This floor pan carries a 7.5 kg robotic mower and forms the lower half of its IP44 electrics room; 40,000 are needed a year. Measure x from the centreline, y rearward and z above the lawn, in mm. A lid closes it at z 140, where its tongue, 2 wide and 1.5 deep, presses on a 4.2 sponge cord, two wheel drives with 35.8 spigots seat at x ±130 on the axis y 8, z 100 (220 N each in a bump), and a caster stem turns in two 22 × 7 bearings at y 282, z 119 to 140 (70 N, trailing by 25), its arm sweeping up to z 102. A cutter rises through the floor at y 108 inside a 96 wide bellows clamped at z 110, its guide seating at z 111.2; a 93 × 67 × 19.5 battery enters from below at y −71, its 13 × 8 socket standing up through the bay's roof at (24, −49), and a cover with a gasket closes the bay under the floor with six screws; shell posts stand at (±100, −98) and (±84, 225), z 140, the front two free to lift by 6 on 6 × 20 shoulder screws and the rear two held by M5 screws; charging strips lie at x ±45, y 298; and two circuit boards stand upright at y −95 and 172.

The pan must be stiff, tight and full of seats, so one moulding in glass-filled PP does it all. Walls are 3.5 mm with 1.5 degrees of draft. Only the wheel drives face sideways, so a slide on each side forms a collar with its bore and four screw bosses.

The sealing groove runs in a rim outside the wall, 4.4 mm deep, and the lid's screws stand outside it, where they can't leak inward. The lid's tongue leaves the cord 4.4 − 1.5 = 2.9 mm, a squeeze of 31%. Around the cutter a chimney rises to z 110, which lifts the bellows' joint well above the floor. The battery bay is a box that opens downward, so the pack changes without lifting the lid. Its roof is pierced for the battery's socket, so the cover's gasket must keep the room tight.

Behind y 205 the floor climbs from z 76 to 108 and clears the caster's arm by 6 mm. The caster's 70 N at 25 mm trail puts 70 × 25 / 14 = 125 N on each bearing. Over a 22 × 7 mm seat that is 0.8 MPa. Ribs tie the socket to the tail.

CAD program (CadQuery, mm):

```python
"""Lower chassis."""

import math
import cadquery as cq

AXLE_Y = 8
AXLE_Z = 100
CUTTER_Y = 108
CASTER_Y = 282
POSTS = [(100, -98), (-100, -98), (84, 225), (-84, 225)]
POST_LIFT = 6
TOP_FILLET = 1.2
ROOT_FILLET = 0.8
TUB_PLAN = [(72, -122), (72, -72), (118, -46), (118, 168), (54, 200), (54, 256)]
TUB_R = 14
TUB_WALL = 3.5
TUB_DRAFT = 1.5
FLOOR_Z = 76
SPLIT_Z = 140
TUB_FILLET = TUB_WALL / 2  # inside corners
RAMP = (205, 228, 108)  # the floor rises over the caster: from y to y, to z
RIM = 7
GROOVE = 4.6
GROOVE_DEEP = 4.4
TUB_SCREWS = [(40, -132), (100, -67.7), (128, -30), (128, 60), (128, 148), (90, 193.2), (30, 266)]
TUB_DOWEL, DOWEL = (128, 104), (5, 14)
TAIL_X, TAIL_Y, TAIL_Z = 45, 325, 118
COLLAR_X, COLLAR_BORE, DRIVE_SCREWS = 130, 36, (17, 21)
CHIMNEY_R = 49
CHIMNEY_Z = 110
GUIDE_Z = 111.2
GUIDE_SCREW = 43
BATTERY_Y = -71
BATTERY_ROOM = (94.6, 68.6, 22.6)
BATTERY_LEAD = (24, 22)
BATTERY_SOCKET = (13, 8, 9)
COVER_SCREWS = [(58, -27), (-58, -27), (58, 27), (-58, 27), (0, -43.5), (0, 43.5)]
MAIN_BOARD, MAIN_Y, MAIN_RIBS = (150, 86), 172, 66
FRONT_BOARD, FRONT_Y, FRONT_RIBS = (100, 60), -95, 40
BOARD, BOARD_TOP, NOTCH, FUNNEL = 1.6, 199, (3, 4), 25
STRIP_Y = 298
STRIP_SCREWS = (37, 15)
SOCKET_Z = 119
BEARING_608 = (8, 22, 7)
SEAT_TIGHT = 0.08
DRIVE_SEAT = COLLAR_BORE + 3
RING_GROOVE = 2.8
RING_LEAD = (1.5, 20, 0.3)
LIFT_SHOULDER = 20
PILOT = {2.2: 1.8, 2.9: 2.3, 3.5: 2.8, 4.2: 3.4}  # cored holes for thread-forming screws


def tan(degrees):
    return math.tan(math.radians(degrees))


def both(points):
    """Each point and its mirror image across x = 0."""
    return [(side * p[0], *p[1:]) for p in points for side in (1, -1)]


def closed(half):
    """An outline from its right half."""
    return [*half, *((-x, y) for x, y in half[::-1])]


def corners(dx, dy, x=0, y=0):
    return [(x + a * dx, y + b * dy) for b in (-1, 1) for a in (1, -1)]


def cut(body, *tools):
    return cq.Workplane(obj=body.val().cut(*tools).clean())


def peg(d, z0, z1, at=(0, 0), draft=1.0):
    """A round boss or core pin, d across at z0; it narrows toward z1."""
    high = abs(z1 - z0)
    return cq.Solid.makeCone(d / 2, d / 2 - high * tan(draft), high, cq.Vector(*at, z0), cq.Vector(0, 0, math.copysign(1, z1 - z0)))


def ring_seat(bore, mouth):
    """The seat of a radial O-ring, down from z = mouth, behind a lead-in with rounded edges (ISO 3601-2)."""
    long, angle, corner = RING_LEAD
    rim, floor = bore / 2 + long * tan(angle), mouth - long - RING_GROOVE
    profile = (
        cq.Sketch()
        .polygon([(0, floor), (bore / 2, floor), (bore / 2, mouth - long), (rim, mouth), (rim + 1, mouth), (rim + 1, mouth + 1), (0, mouth + 1), (0, floor)])
        .vertices(cq.selectors.NearestToPointSelector((bore / 2, mouth - long, 0)))
        .fillet(3 * corner)
        .reset()
        .vertices(cq.selectors.NearestToPointSelector((rim, mouth, 0)))
        .fillet(corner)
        .reset()
    )
    return cq.Workplane("XZ").placeSketch(profile).revolve(360, (0, 0, 0), (0, 1, 0)).val()


def round_top(body, r):
    """Rounds the edges of its top."""
    return cq.Workplane(obj=body).faces(">Z").edges().fillet(r).val()


def root_edges(body, z):
    """The edges around whatever stands on the flat face at that height."""
    faces = [f for f in body.faces().vals() if abs(f.Center().z - z) < 0.01]
    return [e for f in faces for wire in f.innerWires() for e in wire.Edges()]


def offset_points(points, grow):
    """The corners of a polygon that runs anticlockwise, moved outward."""
    out = [cq.Vector((b - a).y, -(b - a).x, 0).normalized() for a, b in zip(points, points[1:] + points[:1])]
    return [p + (a + b) * (grow / (1 + a.dot(b))) for p, a, b in zip(points, out[-1:] + out, out)]


def rounded(points, z, r=0.0, grow=0.0):
    """A polygon that runs anticlockwise, with corners of radius r, grown outward."""
    points = offset_points([cq.Vector(x, y, z) for x, y in points], grow)
    if not r:
        return cq.Wire.makePolygon(points, close=True)
    arcs = []
    for a, p, b in zip(points[-1:] + points, points, points[1:] + points[:1]):
        back, on = (a - p).normalized(), (b - p).normalized()
        radius, half = r + math.copysign(1, on.cross(back).z) * grow, math.acos(back.dot(on)) / 2
        reach = radius / math.tan(half)
        arcs.append((p + back * reach, p + (back + on).normalized() * (radius / math.sin(half) - radius), p + on * reach))
    return cq.Wire.assembleEdges([e for arc, then in zip(arcs, arcs[1:] + arcs[:1]) for e in (cq.Edge.makeThreePointArc(*arc), cq.Edge.makeLine(arc[2], then[0]))])


def slab(points, z0, z1, draft, r=0.0, grow=0.0):
    """That polygon raised from z0 to z1; it narrows toward z1."""
    return cq.Solid.makeLoft([rounded(points, z0, r, grow), rounded(points, z1, r, grow - abs(z1 - z0) * tan(draft))], True)


def oblong(w, h, x=0, y=0):
    return [(x - w / 2, y - h / 2), (x + w / 2, y - h / 2), (x + w / 2, y + h / 2), (x - w / 2, y + h / 2)]


def rib(a, b, thick, z0, z1, draft=0.6):
    """A rib from a to b in plan, thick at its root z0."""
    a, b = cq.Vector(*a, 0), cq.Vector(*b, 0)
    side = cq.Vector((b - a).y, -(b - a).x, 0).normalized() * (thick / 2)
    return slab([(p.x, p.y) for p in (a + side, b + side, b - side, a - side)], z0, z1, draft)


TUB = closed(TUB_PLAN)


def side_x(z):
    """The outside of the tub's side wall at that height."""
    return TUB_PLAN[2][0] - (SPLIT_Z - z) * tan(TUB_DRAFT)


def tub(d):
    """The lower chassis' body, thinned by d; its floor rises over the caster."""
    y0, y1, high = RAMP
    under = (
        cq.Workplane("YZ", origin=(-300, 0, 0))
        .polyline([(y0 - 0.55 * d, FLOOR_Z + d), (y0 - 0.55 * d, 60), (300, 60), (300, high + d), (y1 - 0.55 * d, high + d)])
        .close()
        .extrude(600)
    )

    def around_floor(e):
        c = e.Center()
        on_ramp = abs(c.x) < 1 and y0 - 10 < c.y < y1 + 10
        return max(e.startPoint().z, e.endPoint().z) < high + d + 1 and not on_ramp

    return (
        cq.Workplane(obj=slab(TUB, SPLIT_Z + d, FLOOR_Z + d, TUB_DRAFT, TUB_R, d * (tan(TUB_DRAFT) - 1)))
        .cut(under)
        .edges("|X")
        .filter(lambda e: y0 - TUB_WALL < e.Center().y < y1 + 1)
        .fillet(8)
        .edges()
        .filter(around_floor)
        .fillet(TUB_FILLET if d else TUB_WALL)
    )


def board_rib(x, y, z0, z1, seat, lead):
    """A rib across a standing board, notched down to its seat; the notch opens as a funnel over the last of it."""
    slot = oblong(6, BOARD + 0.2, x, y)
    return rib((x, y - 11), (x, y + 11), 2.8, z0, z1).cut(slab(slot, seat, z1 + 1, -0.6)).cut(slab(slot, z1 - lead, z1 + 1, -FUNNEL))


def drive_place(side):
    return cq.Location(cq.Plane((0, AXLE_Y, AXLE_Z), (0, 0, -side), (side, 0, 0)))


def drive_collar(side):
    """The collar and four screw bosses for a wheel drive; a slide forms them."""
    wall = side_x(FLOOR_Z) - 1.5
    collar = (
        cq.Workplane()
        .add([peg(COLLAR_BORE + 8.5, wall, COLLAR_X, draft=1), *(peg(8, wall, COLLAR_X, p, 1) for p in corners(*DRIVE_SCREWS))])
        .add([rib((0.7 * x, 0.7 * y), (x, y), 2.4, wall, COLLAR_X - 2) for x, y in corners(*DRIVE_SCREWS)])
        .combine()
    )
    return collar.val().moved(drive_place(side))


def drive_bores(side):
    holes = [peg(COLLAR_BORE + 0.3, COLLAR_X + 1, 105, draft=0.6), ring_seat(DRIVE_SEAT, COLLAR_X)]  # the seat squeezes the O-ring by 20% onto the flange's spigot
    holes += [peg(PILOT[3.5], COLLAR_X + 0.1, COLLAR_X - 12.5, p, 0.5) for p in corners(*DRIVE_SCREWS)]
    return [hole.moved(drive_place(side)) for hole in holes]


def lower_tub():
    """The lower chassis without what the two slides form."""
    floor, lug, roof, lift_stop = FLOOR_Z + TUB_WALL, SPLIT_Z - TUB_WALL, FLOOR_Z + BATTERY_ROOM[2], SPLIT_Z - LIFT_SHOULDER + POST_LIFT
    (fx, fy), (rx, ry), tail = POSTS[0], POSTS[2], oblong(2 * TAIL_X, TAIL_Y - 230, 0, (TAIL_Y + 230) / 2)
    guide, cover, strips = corners(GUIDE_SCREW, GUIDE_SCREW, 0, CUTTER_Y), [(x, BATTERY_Y + y) for x, y in COVER_SCREWS], corners(*STRIP_SCREWS, 0, STRIP_Y)

    # the tail, which is also the grip
    low = cut(cq.Workplane(obj=slab(tail, SPLIT_Z, TAIL_Z, 1, 6)), round_top(slab(tail, lug, TAIL_Z - 1, -1, 6, -3.4), TUB_FILLET))

    # the tub and its rim
    rimmed = (
        tub(0)
        .intersect(cq.Workplane().box(400, 600, SPLIT_Z - 1, centered=(True, True, False)))
        .union(cq.Workplane(obj=slab(TUB, SPLIT_Z, SPLIT_Z - 8, TUB_DRAFT, TUB_R, RIM)))
    )
    rimmed = rimmed.newObject(root_edges(rimmed, SPLIT_Z - 8)).fillet(TUB_FILLET)
    low = low.add(rimmed).combine()

    # lugs, posts, screw bosses and the ribs between them
    for side in (1, -1):
        low = low.add([slab(oblong(60, 62, side * (fx - 16), fy + 17), SPLIT_Z, lug, 1, 13), slab(oblong(60, 62, side * (rx - 16), ry - 17), SPLIT_Z, lug, 1, 13)]).combine()
        low = low.add([rib((side * 60, fy), (side * fx, fy), 2.6, lug + 1, lift_stop + 0.5), rib((side * fx, -50), (side * fx, fy), 2.6, lug + 1, lift_stop + 0.5)]).combine()
        low = low.add([rib((side * 40, ry + 9), (side * (rx + 8), ry + 9), 2.6, lug + 1, lug - 12), rib((side * (rx + 8), 170), (side * (rx + 8), ry + 9), 2.6, lug + 1, lug - 12)]).combine()
    low = low.add([*(peg(13, lug + 1, lift_stop, p, 1) for p in POSTS[:2]), *(peg(9, SPLIT_Z, SPLIT_Z - 18, p, 1) for p in both([*TUB_SCREWS, TUB_DOWEL])), *(peg(6.6, lug + 1, lug - 9, p, 1) for p in strips)]).combine()
    low = low.add([peg(28.6, lug + 1, SOCKET_Z, (0, CASTER_Y), 1), rib((0, 245), (0, TAIL_Y - 2), 2.6, lug + 1, SOCKET_Z + 2), rib((2 - TAIL_X, strips[0][1]), (TAIL_X - 2, strips[0][1]), 2.6, lug + 1, SOCKET_Z + 2)]).combine()

    # the room inside, and the groove in the rim
    groove = cut(cq.Workplane(obj=slab(TUB, SPLIT_Z + 0.1, SPLIT_Z - GROOVE_DEEP, 1.5, TUB_R, GROOVE + 0.1)), slab(TUB, SPLIT_Z - GROOVE_DEEP - 1, SPLIT_Z + 1, 1.5, TUB_R, 0.05))
    low = cut(low, tub(TUB_WALL).val(), groove.faces("<Z").edges().fillet(ROOT_FILLET).val())

    # the chimney and the battery's box
    low = low.add([peg(2 * CHIMNEY_R + 9, floor - 1, CHIMNEY_Z, (0, CUTTER_Y), 1.5), slab(oblong(*BATTERY_ROOM[:2], 0, BATTERY_Y), floor - 1, roof + TUB_WALL, 1, 2, TUB_WALL)]).combine()
    low = low.newObject(root_edges(low, floor)).fillet(TUB_FILLET)

    # bosses and board ribs on the floor
    low = low.add([*(peg(8.6, floor - 1, GUIDE_Z, p, 1) for p in guide), *(peg(7.6, floor - 1, FLOOR_Z + 15, p, 1) for p in cover)]).combine()
    low = low.add([board_rib(x, MAIN_Y, floor - 1, BOARD_TOP - MAIN_BOARD[1] + 16, BOARD_TOP - MAIN_BOARD[1] + NOTCH[1], 2) for x in (MAIN_RIBS, -MAIN_RIBS)]).combine()
    low = low.add([board_rib(x, FRONT_Y, roof + 1, BOARD_TOP - FRONT_BOARD[1] + 16, BOARD_TOP - FRONT_BOARD[1] + NOTCH[1], 2) for x in (FRONT_RIBS, -FRONT_RIBS)]).combine()

    # two ribs across the floor, rounded where they meet it, the walls and the chimney
    def cross_rib_root(e):
        c = e.Center()
        beside = min(abs(c.y - y) for y in (40, CUTTER_Y)) < 1.4 and c.z < floor + 10.1
        top_edge = c.z > floor + 9.9 and e.Length() > 5
        return beside and not top_edge

    low = low.add([rib((-115, y), (115, y), 2.6, floor - 0.5, floor + 10) for y in (40, CUTTER_Y)]).combine()
    low = low.edges().filter(cross_rib_root).fillet(ROOT_FILLET)

    # openings and screw holes
    low = cut(low, peg(2 * CHIMNEY_R + 1.8, FLOOR_Z - 1, CHIMNEY_Z + 1, (0, CUTTER_Y), 1.5), round_top(slab(oblong(*BATTERY_ROOM[:2], 0, BATTERY_Y), FLOOR_Z - 1, roof, 1, 2), TOP_FILLET))
    low = cut(low, slab(oblong(*BATTERY_SOCKET[:2], BATTERY_LEAD[0], BATTERY_Y + BATTERY_LEAD[1]), roof + 5, roof - 1, 1, 1, 2.5))
    low = cut(low, *(peg(DOWEL[0] + 0.2, SPLIT_Z + 0.1, SPLIT_Z - DOWEL[1] - 1.5, p, 1) for p in both([TUB_DOWEL])))
    low = cut(low, *(peg(PILOT[4.2], SPLIT_Z + 0.1, SPLIT_Z - 15.5, p, 0.5) for p in both(TUB_SCREWS)), *(peg(PILOT[2.9], SPLIT_Z + 0.1, SPLIT_Z - 10.5, p, 0.5) for p in strips))
    low = cut(low, *(peg(PILOT[3.5], GUIDE_Z + 0.1, GUIDE_Z - 13, p, 0.5) for p in guide), *(peg(3.8, FLOOR_Z - 1, GUIDE_Z - 15.5, p, 1) for p in guide))
    low = cut(low, *(peg(PILOT[3.5], FLOOR_Z - 0.1, FLOOR_Z + 12.5, p, 0.5) for p in cover))
    low = cut(low, *(peg(6.55, lift_stop - 0.1, SPLIT_Z + 1, p, 0.55) for p in POSTS[:2]), *(peg(5.5, SPLIT_Z + 1, lug - 1, p, 1) for p in POSTS[2:]))

    # the caster's bearing seats
    bore, wide = (BEARING_608[1] - SEAT_TIGHT) / 2, BEARING_608[2]
    seats = (
        cq.Workplane("XZ")
        .polyline([(0, SOCKET_Z), (bore + 0.5, SOCKET_Z), (bore, SOCKET_Z + 0.5), (bore, SOCKET_Z + wide), (9.7, SOCKET_Z + wide), (9.8, SPLIT_Z - wide), (bore, SPLIT_Z - wide), (bore, SPLIT_Z - 0.5), (bore + 0.5, SPLIT_Z), (0, SPLIT_Z)])
        .close()
        .revolve(360, (0, 0, 0), (0, 1, 0))
        .translate((0, CASTER_Y, 0))
    )
    return low.cut(seats)


low = lower_tub().add([drive_collar(1), drive_collar(-1)]).combine()
result = cut(low, *drive_bores(1), *drive_bores(-1))
```
